A gripper of 1 kg holding a 5 kg part hangs on a robot's ISO 9409-1-50-4-M6 face, and this part joins the two. Taking that face as datum, it has a 31.5 recess 6 deep, four M6 threads 10.5 deep on a 50 circle, and on the same circle a 6 mm pin that stands 6 proud; the gripper's tubular body slips over from the front with a 69 bore that ends at a ledge 10 up, and has eight countersunk M3 holes round it at 5. The gripper's motor begins 12 up, its cable doesn't pass here, the joint turns it with up to 28 N m, and 100 a year are needed.

The robot's screws run along the axis, but the gripper's body would cover them. So the coupling goes on first, and the body slips over it and is screwed from the side. I turn it from 6061 bar, 68.95 across and 10 high.

A spigot of 31.47, 4 long, centres it in the recess. The pin then only has to set the angle. It stands in a radial slot of 6.02 x 7, so it doesn't fight the spigot. The slot is blind, 6.5 deep, and keeps the pin captive.

Four M6 heads sink 6.5 and stay below the top, clear of the motor; 3.5 of metal is left under them. Eight M3 threads round the rim take the body: 28 N m at 34.5 mm is 810 N, about 100 a screw. A 20 mm hole runs through the middle.

CAD program (FreeCAD, mm):

```python
"""Gripper coupling."""

import math
import FreeCAD as App
import Part
from FreeCAD import Vector

PIN_SLOT = (1, 0.02)  # a dowel that only sets an angle stands in a radial slot, so much longer and wider than itself
TOOL_PCD = 50
TOOL_RECESS = 31.5
TOOL_PIN = 6
COUPLING = (69, 10)
COUPLING_SLOT = 6.5
PITCH = {2: 0.4, 2.5: 0.45, 3: 0.5, 4: 0.7, 5: 0.8, 6: 1, 8: 1.25, 10: 1.5}
CLEARANCE = {2: 2.4, 2.5: 2.9, 3: 3.4, 4: 4.5, 5: 5.5, 6: 6.6, 8: 9, 10: 11}
HEAD = {2: 3.8, 2.5: 4.5, 3: 5.5, 4: 7, 5: 8.5, 6: 10, 8: 13}


def lathe(*points):
    """The half section of a round piece, from corners (diameter, z)."""
    corners = [Vector(d / 2, 0, z) for d, z in points]
    return Part.Face(Part.makePolygon(corners + corners[:1]))


def turned(angle):
    return App.Placement(Vector(0, 0, 0), App.Rotation(Vector(0, 0, 1), angle))


def circle_of(pcd, count, z, start=0, down=False):
    """Places on a bolt circle, looking up or down."""
    place = App.Placement(Vector(pcd / 2, 0, z), App.Rotation(Vector(1, 0, 0), 180 if down else 0))
    return [turned(start + 360 * k / count) * place for k in range(count)]


def round_about(d, count, z, start=None):
    """Places round a cylinder, looking outward."""
    place = App.Placement(Vector(d / 2, 0, z), App.Rotation(Vector(0, 1, 0), 90))
    return [turned((180 / count if start is None else start) + 360 * k / count) * place for k in range(count)]


def drilled(body, places, d, depth):
    drill = Part.makeCylinder(d / 2, depth, Vector(0, 0, -depth))
    for place in places:
        body = body.cut(drill.transformed(place.toMatrix()))
    return body


def pin_slot(body, place, d, depth):
    r = (d + PIN_SLOT[1]) / 2
    h = (d + PIN_SLOT[0]) / 2 - r
    slot = Part.Wire([
        Part.LineSegment(Vector(-h, -r, 0), Vector(h, -r, 0)).toShape(),
        Part.Arc(Vector(h, -r, 0), Vector(h + r, 0, 0), Vector(h, r, 0)).toShape(),
        Part.LineSegment(Vector(h, r, 0), Vector(-h, r, 0)).toShape(),
        Part.Arc(Vector(-h, r, 0), Vector(-h - r, 0, 0), Vector(-h, -r, 0)).toShape(),
    ])
    cutter = Part.Face(slot).extrude(Vector(0, 0, -depth))
    return body.cut(cutter.transformed(place.toMatrix()))


def tapped(body, places, d, depth):
    """Blind threads; the tap drill goes two pitches deeper."""
    body = drilled(body, places, d, depth)
    return drilled(body, places, d - PITCH[d], depth + 2 * PITCH[d])


def counterbored(body, places, d, depth, sunk):
    body = drilled(body, places, CLEARANCE[d], depth)
    return drilled(body, places, math.ceil(HEAD[d] * 2 + 1) / 2, sunk)


def coupling_pin():
    return circle_of(TOOL_PCD, 1, 0, 90, down=True)[0]


od, high = COUPLING
spigot = TOOL_RECESS - 0.03
rim = od - 0.05
chamfer = 0.5

part = lathe(
    (20, -4),
    (spigot - 2 * chamfer, -4), (spigot, -4 + chamfer),
    (spigot, 0),
    (rim - 2 * chamfer, 0), (rim, chamfer),
    (rim, high - chamfer), (rim - 2 * chamfer, high),
    (20, high),
).revolve(Vector(0, 0, 0), Vector(0, 0, 1), 360)
part = counterbored(part, circle_of(TOOL_PCD, 4, high, 45), 6, high, 6.5)
part = pin_slot(part, coupling_pin(), TOOL_PIN, COUPLING_SLOT)  # blind, so the pin is captive
part = tapped(part, round_about(od, 8, high / 2), 3, 6)

result = part.removeSplitter()
Part.show(result)
```
